The operator's console of a laser cutter stands on a post and needs its underside closed, 150 a year. Lengths count rearward from a datum on the post flange's top face. The base is clamped between that flange and an 8 mm plate inside, which carry the load, by four M6 screws 52 mm to either side, at -17 and 78 mm; cables rise through a 40 mm way at 65 mm. Side cheeks stand 414 mm apart. In front it meets the upper shell at -178 mm, 30 mm up, where hands rest. The rear cover's plane rises from 99.5 mm at datum height, leaning back 18°, and the cover's lower edge is held by three M4 screws, 170 mm apart, 37 mm up that slope; three more hold its upper edge to the shell. Grinding dust is about.

The load passes through the flange and the inner plate, so the base only has to close the box and stay flat in the clamp. Two millimetres of DC01 do that, laser cut, folded and powder coated on the finished console.

It is one strip 414 mm wide, welded between the cheeks. The front turns up 30 mm at an outer radius of 22 mm and forms the lower half of a round nose, so that wrists find no edge. The rear lip follows the cover's 18° slope for 48 mm. Three 5.4 mm holes in it hold M4 clinch nuts, so the cover can be taken off from behind with a key alone.

Four 6.6 mm holes pass the M6 screws, and a 40 mm hole continues the cable way. There are no other openings, which keeps dust out from below.

CAD program (FreeCAD, mm):

```python
"""Console base."""

import math
import FreeCAD as App
import Part
from FreeCAD import Vector

CLEARANCE = {3: 3.4, 4: 4.5, 5: 5.5, 6: 6.6, 8: 9, 10: 11, 20: 22}
SHEET = 2
CLINCH_HOLE = {4: 5.4, 5: 6.4}


def pm(v, about=0):
    return (about - v, about + v)


def row(count, pitch, about=0):
    return tuple(about + (k - (count - 1) / 2) * pitch for k in range(count))


POST_AT = Vector(0, 65, 0)  # the console stands ahead of its post, so that a hand's room stays between it and the gantry
POST_WAY = 40
CONSOLE_SCREWS = [Vector(x, y, 0) for x in pm(52) for y in (-17, 78)]
CONSOLE_HALF = 207
NOSE_Y = -178
SHELF_H = 60
KNEE_Y = 45
LEAN = 18
CONSOLE_DEPTH = 74
NOSE_R = 22
HEEL_R = 2 * SHEET
FACE = App.Placement(Vector(0, KNEE_Y, SHELF_H), App.Rotation(Vector(1, 0, 0), 90 - LEAN))
CONSOLE_BACK = -CONSOLE_DEPTH * math.cos(math.radians(LEAN))
HEEL_Y = KNEE_Y + CONSOLE_DEPTH - SHELF_H * math.tan(math.radians(LEAN))
BACK_COVER_Y = (-12, 406)
BACK_SCREWS = [Vector(x, y, CONSOLE_BACK - SHEET) for x in row(3, 170) for y in (BACK_COVER_Y[0] + 9, BACK_COVER_Y[1] - 9)]


def up_the_back(length):
    return HEEL_Y + length * math.sin(math.radians(LEAN)), length * math.cos(math.radians(LEAN))


def polar(centre, r, angle):
    """A point of the section, at an angle from the y axis."""
    a = math.radians(angle)
    return centre + Vector(0, r * math.cos(a), r * math.sin(a))


def line(a, b):
    return Part.LineSegment(a, b).toShape()


def bend(centre, r, start, end):
    return Part.Arc(*[polar(centre, r, a) for a in (start, (start + end) / 2, end)]).toShape()


# Section of the folded sheet, at its left end
nose = Vector(-CONSOLE_HALF, NOSE_Y + NOSE_R, NOSE_R)
heel = Vector(-CONSOLE_HALF, HEEL_Y - HEEL_R * math.tan(math.radians(90 - LEAN) / 2), HEEL_R)
front_out = Vector(-CONSOLE_HALF, NOSE_Y, SHELF_H / 2)
front_in = front_out + Vector(0, SHEET, 0)
back_out = Vector(-CONSOLE_HALF, *up_the_back(48))
back_in = polar(back_out, SHEET, 180 - LEAN)
nose_in = NOSE_R - SHEET
heel_in = HEEL_R - SHEET

section = Part.Wire([
    line(front_out, polar(nose, NOSE_R, 180)),
    bend(nose, NOSE_R, 180, 270),
    line(polar(nose, NOSE_R, 270), polar(heel, HEEL_R, 270)),
    bend(heel, HEEL_R, 270, 360 - LEAN),
    line(polar(heel, HEEL_R, 360 - LEAN), back_out),
    line(back_out, back_in),
    line(back_in, polar(heel, heel_in, 360 - LEAN)),
    bend(heel, heel_in, 360 - LEAN, 270),
    line(polar(heel, heel_in, 270), polar(nose, nose_in, 270)),
    bend(nose, nose_in, 270, 180),
    line(polar(nose, nose_in, 180), front_in),
    line(front_in, front_out),
])
piece = Part.Face(section).extrude(Vector(2 * CONSOLE_HALF, 0, 0))

below = Vector(0, 0, -1)
holes = [Part.makeCylinder(CLEARANCE[6] / 2, SHEET + 2, p + below) for p in CONSOLE_SCREWS]
holes.append(Part.makeCylinder(POST_WAY / 2, SHEET + 2, POST_AT + below))
inward = FACE.Rotation.multVec(Vector(0, 0, 1))
for p in BACK_SCREWS[0::2]:
    start = FACE.multVec(p + Vector(0, 0, SHEET - 1))
    holes.append(Part.makeCylinder(CLINCH_HOLE[4] / 2, SHEET + 2, start, inward))

result = piece.cut(holes)
Part.show(result)
```
